We need the cross member that ties the two side plates of a stair-climbing chair's body and anchors three actuators on one 12 mm pin. 200 a year.

Datum: the pin's axis, crosswise, 15 mm above the floor sheet.
- Side plates: inner faces 114 mm either side of the middle. Each has M8 screws in 12 mm dowel bushes, 36 and 56 mm behind the pin and level with it. The bushes stand 7 mm proud.
- Middle actuator: eye 39.2 mm wide, 6 kN. It leans back at about 60 degrees from the floor; its case starts 28 mm up from the pin and reaches 19 mm behind the actuator's axis.
- Outer actuators: eyes 16 mm wide, centred 42 mm from the middle, 10 kN each, push or pull, lying forward within 19 degrees of the floor.
- Two more actuators pass over the beam's ends, from 68 mm outward, down to 26 mm above the floor.
- Cover posts (M5) stand 46 mm behind the pin, 48 mm off the middle. Floor screws (M6) come up at 74 mm.

Three actuators on one pin want two ears between their eyes. I put them from 20 to 34 mm off the middle, which leaves 40 mm for the centre eye and lets the outer eyes sit against their outsides.

The ears reach forward from a bar 40 mm deep and 30 mm high. At the root, 26 mm behind the pin, each is 14 × 30 mm. The worst case is all three actuators pushing at full force. The outer eye sits 15 mm off the ear's middle, so 9.5 kN × 15 mm bends the ear sideways (145 MPa), 5.9 kN × 26 mm bends it down (73 MPa), and thrust adds 19 MPa. If the pin takes no share of the bending, that makes about 240 MPa, against 275 MPa for 6061-T6: it holds, but with little to spare. It is milled from one block, so no joint lies in that path.

Between the ears the bar is cut back 10 mm further, or the leaning actuator's case would touch its top edge. Outside 66 mm the top is lowered by 5 mm, to 25 mm, to pass under the other two actuators.

Each end has two M8 threads with 12 mm seats, 8 mm deep, so the bushes take the shear and the screws only clamp. M5 threads on top and M6 below take the posts and the floor.

The model, in OpenSCAD:

```openscad
// Front beam. The pin's axis lies at X = 66, Z = 15; Z = 0 is the top of the floor sheet.

$fn = 96;
eps = 0.01;

PITCH = [[3, 0.5], [4, 0.7], [5, 0.8], [6, 1], [8, 1.25], [10, 1.5], [12, 1.75], [16, 2]];  // ISO 261
INNER_X = 114;
BEAM_H = 30;
FRONT_BEAM = 92;
BEAM_W = 40;
BEAM_BOLTS = [10, 30];
POST_X = 48;
FLOOR_BOLT_X = 74;
DOWEL_BUSH = [8.4, 12, 14];  // bore, diameter and length: half in the plate, half in the beam
DOWEL_SEAT = 8;
PIVOT_FRONT = [-172, 0];
CRANK_X_REAR = 68;
CRANK_X_FRONT = 25.5;
CRANK_T = 33;
ANCHOR = [238, -18];
DRIVE_X_FRONT = CRANK_X_FRONT + CRANK_T / 2;  // each actuator lies in the middle of its crank's fork
EYE = 16;    // the width that an actuator's or damper's eye takes on its pin
PIN_D = 12;  // that pin
ANCHOR_EAR = 14;

function unit(v) = v / norm(v);

// The arc that rounds a square corner p between its neighbours.
function corner_arc(p, before, after, r) =
    let (a = unit(before - p), b = unit(after - p), n = $fn / 4)
    [for (i = [0:n]) p + r * (a + b) - r * (b * cos(90 * i / n) + a * sin(90 * i / n))];

// A closed outline with square corners; the third number rounds that corner.
module outline(corners) {
    n = len(corners);
    xy = [for (c = corners) [c[0], c[1]]];
    polygon([for (i = [0:n - 1])
        each corners[i][2] > 0
            ? corner_arc(xy[i], xy[(i + n - 1) % n], xy[(i + 1) % n], corners[i][2])
            : [xy[i]]]);
}

// Holes start at the origin and run along +Z.
module drill(d, depth) {
    translate([0, 0, -eps]) cylinder(d = d, h = depth + eps);
}

// A blind thread, drilled three pitches deeper.
module tap(d, depth) {
    pitch = lookup(d, PITCH);
    drill(d, depth);
    drill(round((d - pitch + 0.001) * 10) / 10, depth + 3 * pitch);
}

// What a twist drill takes out, along Z.
module drilled(d, depth) {
    rotate_extrude()
        polygon([[0, -eps], [d / 2, -eps], [d / 2, depth], [0, depth + 0.3 * d]]);
}

// Beams are drawn in plan: X to the rear, Y across, Z up from the floor.
module beam_features(u) {
    for (side = [0, 1]) mirror([0, side, 0]) {
        for (k = BEAM_BOLTS)
            translate([u + k, INNER_X, BEAM_H / 2]) rotate([90, 0, 0]) {
                tap(8, 26);
                drilled(DOWEL_BUSH[1], DOWEL_SEAT);
            }
        translate([u + BEAM_W / 2, POST_X, BEAM_H]) rotate([180, 0, 0]) tap(5, 13);
        translate([u + BEAM_W / 2, FLOOR_BOLT_X, 0]) tap(6, 11);
    }
}

// ears: the front edge's corners, from the middle outward.
module beam_outline(u, ears) {
    half = concat(ears, [[u + BEAM_W, INNER_X, 0]]);
    n = len(half);
    outline(concat(half, [for (i = [n - 1:-1:0]) [half[i][0], -half[i][1], half[i][2]]]));
}

module front_beam() {
    u = PIVOT_FRONT[0] + ANCHOR[0];
    ear = DRIVE_X_FRONT - EYE / 2;
    relief_y = CRANK_X_REAR - 2;

    difference() {
        linear_extrude(BEAM_H)
            beam_outline(FRONT_BEAM, [
                [FRONT_BEAM + 10, 20, 7],
                [u - ANCHOR_EAR, 20, 3],
                [u - ANCHOR_EAR, ear, 3],
                [FRONT_BEAM, ear, 7],
                [FRONT_BEAM, INNER_X, 0]
            ]);

        translate([u, 40, BEAM_H / 2]) rotate([90, 0, 0]) cylinder(d = PIN_D, h = 80);

        // under the rear legs' actuators
        for (side = [0, 1]) mirror([0, side, 0])
            translate([FRONT_BEAM - 1, relief_y, BEAM_H - 5])
                cube([BEAM_W + 2, INNER_X - relief_y + 1, 5 + 1]);

        beam_features(FRONT_BEAM);
    }
}

front_beam();
```
